One end of a rebar bender's frame, 660 mm wide and 605 mm high up to the table, needs a removable cover that keeps rain and hands out, lets out the warm air of a 3 kW motor, and holds the main switch and the supply cable's entry. Seen from outside and measured from the middle of the frame's lower edge, M8 threads are at 305 mm to either side, 159 and 446 mm up; the switch's 6 mm shaft is 185 mm to the right and 505 mm up, amid four M4 screws in a 48 mm square, with its housing behind, 84 mm wide and reaching from 42 mm above the shaft to 108 mm below. The cable comes in through an M20 gland 205 mm to the right and 275 mm up, and rises inside to the switch's underside. It brings 380 V, so an earth strap from the frame ends on an M6 stud on the cover's inner face, 240 mm to the right and 120 mm up; 600 covers a year, for use on open building sites.

Nearly everything this cover does can be made in one sheet: 1.2 mm DC01, 646 × 598 mm, laser cut, pressed and powder coated. Only the earth stud is a part of its own, and without its strap a chafed wire could make the whole sheet live. It is a bought M6 × 16 weld stud with a collar, welded to the inner face before coating and masked, so that thread and collar stay bare. The program draws the sheet alone and notes the stud's place. The frame backs its edges, and it stays 7 mm inside the frame's sides.

Four 10 mm holes take the M8 bolts, with 1 mm of play all round for threads on a welded frame. The switch needs a 10 mm hole for its shaft and four of 4.5 mm for its screws.

The gland's 20.5 mm hole lies 505 − 108 − 275 = 122 mm below the switch's cable entry. Water that creeps in along the cable would have to climb to reach the contacts.

Warm air leaves by twelve louvres, each with a mouth of 60 × 6 mm, about 12 × 3.6 = 43 cm². Six millimetres is too narrow for a finger, but not for slanting rain, which would drive straight through a plain slot. So each louvre is pressed outward, stands 7 mm proud and opens only downward. Its lip reaches down to the level of the cut edge behind it, and even level rain meets steel. The press tool shears that edge as it forms the hood; a slot cut by laser would leave a gap under the lip. The louvres fill the middle of the sheet below the switch, and almost 13 mm of flat metal remains between the last one and the gland's hole.

The part in build123d (millimetres):

```python
"""End panel. Takes the supply's gland and the main switch; its louvres let the motor's air out and keep rain out.

Drawn from the middle of its own lower edge, 5 mm above the frame's, with +X to the right as seen from outside.
The Z sizes below are heights over the floor, which lies 105 mm under the frame; the Y sizes run to the left.
The earth stud, a bought part, is welded to the inner face, z = 0, at (240, 115) before coating.
"""

from build123d import *

CLEAR = {4: 4.5, 6: 6.6, 8: 9, 10: 11, 12: 13.5}  # ISO 273
FRAME_Y = 330
PANEL_T = 1.2
PANEL_Y = 323
PANEL_BOTTOM = 110
PANEL_TOP = 708
PANEL_HOLE_D = 10
VENT_L = 60
VENT_W = 6
VENT_H = 24  # a louvre's height on the sheet, from its mouth up; the two sizes above are its mouth's
END_VENT_Z, END_VENT_PITCH, END_VENTS = 390, (100, 60), (4, 3)
LEG_SCREW_INSET, LEG_SCREW_Z = 25, (264, 551)  # as far from either end of a leg
INLET_Z = 380  # lower than the switch's cable entry, so that water runs away from it
MAIN_Y = -185
MAIN_Z = 610
MAIN_HOLE_D = 10
MAIN_SCREWS = [(x, y) for x in (-24, 24) for y in (-24, 24)]
MAIN_GLAND_PITCH = 40
LINE_Y = MAIN_Y - MAIN_GLAND_PITCH / 2
SIDES = (-1, 1)
END_PANEL_SCREWS = [(s * (FRAME_Y - LEG_SCREW_INSET), z) for s in SIDES for z in LEG_SCREW_Z]


def panel_outline(half_width, screws):
    """A flat panel, from the middle of its lower edge."""
    with BuildSketch() as outline:
        RectangleRounded(2 * half_width, PANEL_TOP - PANEL_BOTTOM, 2, align=(Align.CENTER, Align.MIN))
        with Locations(*[(x, z - PANEL_BOTTOM) for x, z in screws]):
            Circle(PANEL_HOLE_D / 2, mode=Mode.SUBTRACT)
    return outline.sketch


def louvre_room():
    """The room under a louvre's hood, from z = 0 outward, with its mouth on y = 0. Its ends slope at 45 degrees; all bends are drawn sharp."""
    rise, top = PANEL_T + VENT_W, (VENT_L - VENT_W) / 2
    foot = top + rise
    with BuildPart() as room:
        with BuildSketch(Plane.XZ):
            Polygon((-foot, 0), (foot, 0), (top, rise), (-top, rise), align=None)
        extrude(amount=-VENT_H)
        with BuildSketch(Plane.YZ.offset(-foot)):
            Polygon((0, 0), (VENT_H, 0), (VENT_W, rise), (0, rise), align=None)
        extrude(amount=2 * foot, mode=Mode.INTERSECT)
    return room.part


with BuildPart() as panel:
    with BuildSketch():
        add(panel_outline(PANEL_Y, END_PANEL_SCREWS))
    extrude(amount=PANEL_T)
    for z, mode in ((PANEL_T, Mode.ADD), (0, Mode.SUBTRACT)):  # each hood is the sheet itself, raised over its room
        with Locations((0, END_VENT_Z - PANEL_BOTTOM, z)), GridLocations(*END_VENT_PITCH, *END_VENTS):
            add(louvre_room(), mode=mode)
    with Locations((-LINE_Y, INLET_Z - PANEL_BOTTOM)):
        Hole(20.5 / 2)
    with Locations((-MAIN_Y, MAIN_Z - PANEL_BOTTOM)):
        Hole(MAIN_HOLE_D / 2)
        with Locations(*MAIN_SCREWS):
            Hole(CLEAR[4] / 2)

result = panel.part
```
